We need a name label for the top of a small plastic servo that is handled with greasy fingers and flown outdoors. The flat it goes on is 16.8 mm wide and, measured lengthwise from the middle of the body, starts at −13.7 mm and runs up to a round boss of 14 mm diameter centred at +10 mm; all other edges of the flat fall away in bevels. The housing will get a recess 0.1 mm deep that follows whatever outline you choose. It carries no load, and 30,000 are needed a year.

Polyester film with its own adhesive stands grease and sun better than paper, and a steel-rule die cuts it in one stroke.

The label is 15 mm wide and runs from −12.2 to +3.0 mm, which leaves 0.9 mm to the side bevels and 1.5 mm to the end one, so no edge hangs over a slope. The end towards the boss is hollowed to a radius of 7.6 mm about the boss's centre. That keeps an even 0.6 mm from the boss and shows which way round the label goes.

The four outer corners have a radius of 0.8 mm, since sharp corners lift first. At 0.3 mm thick it stands 0.2 mm proud of the flat, and the recess's rim shields the glue line.

CAD program (build123d, mm):

```python
"""Label. Self-adhesive film in a shallow recess of the platform."""

from build123d import *

LABEL_W, LABEL_FROM_Y, LABEL_TO_Y, LABEL_HOLLOW_R = 15.0, -12.2, 3.0, 7.6
LABEL_R = 0.8
LABEL_T = 0.3
OUTPUT_Y = 10.0


def label_outline(margin=0.0):
    with BuildSketch() as outline:
        with Locations((0, (LABEL_FROM_Y + LABEL_TO_Y) / 2)):
            RectangleRounded(LABEL_W + 2 * margin, LABEL_TO_Y - LABEL_FROM_Y + 2 * margin, LABEL_R + margin)
        with Locations((0, OUTPUT_Y)):
            Circle(LABEL_HOLLOW_R - margin, mode=Mode.SUBTRACT)
    return outline.sketch


with BuildPart() as label:
    extrude(label_outline(), amount=LABEL_T)

result = label.part
```
